Between the glowing heater of a cotton candy machine and its plastic bowl stands this shroud, open at the top for warm air; heights are from the table, radii from the spindle axis, and 100,000 are needed a year. It sits on a frame at height 73 under six 2.9 mm screws on radius 84, every 60° from 30°, while three bowl hooks at 0°, 120° and 240° start at radius 77.5, and the bowl's collar, of bore radius 75.8, slides down over it to below height 91. The heater parts inside reach radius 73.5 at the frame and 65 at height 121.5, its finger guard reaches height 122.5 and must be overlapped from radius 62 outward, the spinning dish above starts at height 130, and any metal needs an M3 earth connection.

Plastic would not stand the glow at this distance, so the shroud is stainless steel 304, 0.5 mm thick, drawn from a round blank and restruck, then trimmed and pierced.

The outside radius is 75 mm. That leaves 0.8 mm to the bowl's collar and about 1 mm to the heater's feet inside. Near the top the wall steps in to a flat ring at height 124.5, which clears the guard by 1.5 mm and the dish by 5.5 mm. Its mouth has a radius of 60.5 mm, so the ring overlaps whatever part of the guard lies beyond radius 62.

A full flange out to the screws would run into the bowl's hooks. The flange therefore stops at radius 77.2, and six ears, 6.6 mm wide, reach out between the hooks to the screws. A 3.4 mm hole low in the wall, at height 79.5, takes the earth screw where the collar hides it.

CAD program (FreeCAD, mm):

```python
"""Shroud."""

import math

import FreeCAD as App
import Part
from FreeCAD import Vector

WALL = 2
DECK_Z = 71
CLEAR_D = 3.4
FRAME_R, FRAME_Z = 87.5, DECK_Z + WALL
SCREW_R, SCREW_ANGLES = 84, range(30, 360, 60)
SHROUD_T = 0.5
SHROUD_R, SHROUD_TOP, SHROUD_MOUTH_R, SHROUD_FOOT_R, EAR_W = 75, 124.5, 60.5, 77.2, 6.6
SHROUD_LINE = [(SHROUD_MOUTH_R - 1, SHROUD_TOP - SHROUD_T / 2), (66, SHROUD_TOP - SHROUD_T / 2), (67.5, 118.5),
               (SHROUD_R - SHROUD_T / 2, 114), (SHROUD_R - SHROUD_T / 2, FRAME_Z + SHROUD_T / 2),
               (FRAME_R + 1, FRAME_Z + SHROUD_T / 2)]
SHROUD_STUD_Z = 79.5  # earth screw, under the bowl's collar

AXIS = Vector(0, 0, 1)


def normal(a, b):
    return (b - a).cross(Vector(0, 1, 0)).normalize()


def spun(line, t, radius):
    """A round wall t thick, from its middle line (r, z)."""
    points = [Vector(r, 0, z) for r, z in line]

    # points of the rounded middle line, each with its normal
    middle = [(points[0], normal(points[0], points[1]))]
    for a, p, b in zip(points, points[1:], points[2:]):
        u, v = (a - p).normalize(), (b - p).normalize()
        half = u.getAngle(v) / 2
        setback = radius / math.tan(half)
        n1, n2 = normal(a, p), normal(p, b)
        middle += [
            (p + u * setback, n1),
            (p + (u + v).normalize() * (radius / math.sin(half) - radius), (n1 + n2).normalize()),
            (p + v * setback, n2),
        ]
    middle.append((points[-1], normal(points[-2], points[-1])))

    # once around the section: out along one side, back along the other
    there = [p + n * (t / 2) for p, n in middle]
    back = [p - n * (t / 2) for p, n in reversed(middle)]
    edges = []
    for side, following in ((there, back), (back, there)):
        for i in range(0, len(side) - 2, 3):
            edges.append(Part.LineSegment(side[i], side[i + 1]).toShape())
            edges.append(Part.Arc(side[i + 1], side[i + 2], side[i + 3]).toShape())
        edges.append(Part.LineSegment(side[-2], side[-1]).toShape())
        edges.append(Part.LineSegment(side[-1], following[0]).toShape())

    section = Part.Face(Part.Wire(edges))
    return Part.makeSolid(section.revolve(Vector(0, 0, 0), AXIS, 360).Shells[0])


def shroud_form():
    return spun(SHROUD_LINE, SHROUD_T, 3.5 * SHROUD_T)


def screw_ear():
    """Screw ear on the x axis, rounded at its tip."""
    x0, h = SCREW_R - 2 * EAR_W, EAR_W / 2
    a, b = Vector(SCREW_R, -h, DECK_Z), Vector(SCREW_R, h, DECK_Z)
    c, d = Vector(x0, h, DECK_Z), Vector(x0, -h, DECK_Z)
    outline = Part.Wire([
        Part.Arc(a, Vector(SCREW_R + h, 0, DECK_Z), b).toShape(),
        Part.LineSegment(b, c).toShape(),
        Part.LineSegment(c, d).toShape(),
        Part.LineSegment(d, a).toShape(),
    ])
    return Part.Face(outline).extrude(Vector(0, 0, SHROUD_TOP))


# plan of the shroud: foot ring with screw ears, open at the mouth
base = Vector(0, 0, DECK_Z)
foot = Part.makeCylinder(SHROUD_FOOT_R, SHROUD_TOP, base)
foot = foot.rotated(Vector(0, 0, 0), AXIS, SCREW_ANGLES[0])  # seam under an ear
mouth = Part.makeCylinder(SHROUD_MOUTH_R, SHROUD_TOP, base)
ear = screw_ear()
hole = Part.makeCylinder(CLEAR_D / 2, SHROUD_TOP, Vector(SCREW_R, 0, DECK_Z))
ears = [ear.rotated(Vector(0, 0, 0), AXIS, angle) for angle in SCREW_ANGLES]
holes = [hole.rotated(Vector(0, 0, 0), AXIS, angle) for angle in SCREW_ANGLES]
plan = foot.cut(mouth).fuse(ears).cut(holes)

# earth screw
stud_hole = Part.makeCylinder(CLEAR_D / 2, 4, Vector(0, SHROUD_R - 2, SHROUD_STUD_Z), Vector(0, 1, 0))

result = shroud_form().common(plan).cut(stud_hole).removeSplitter()
Part.show(result)
```
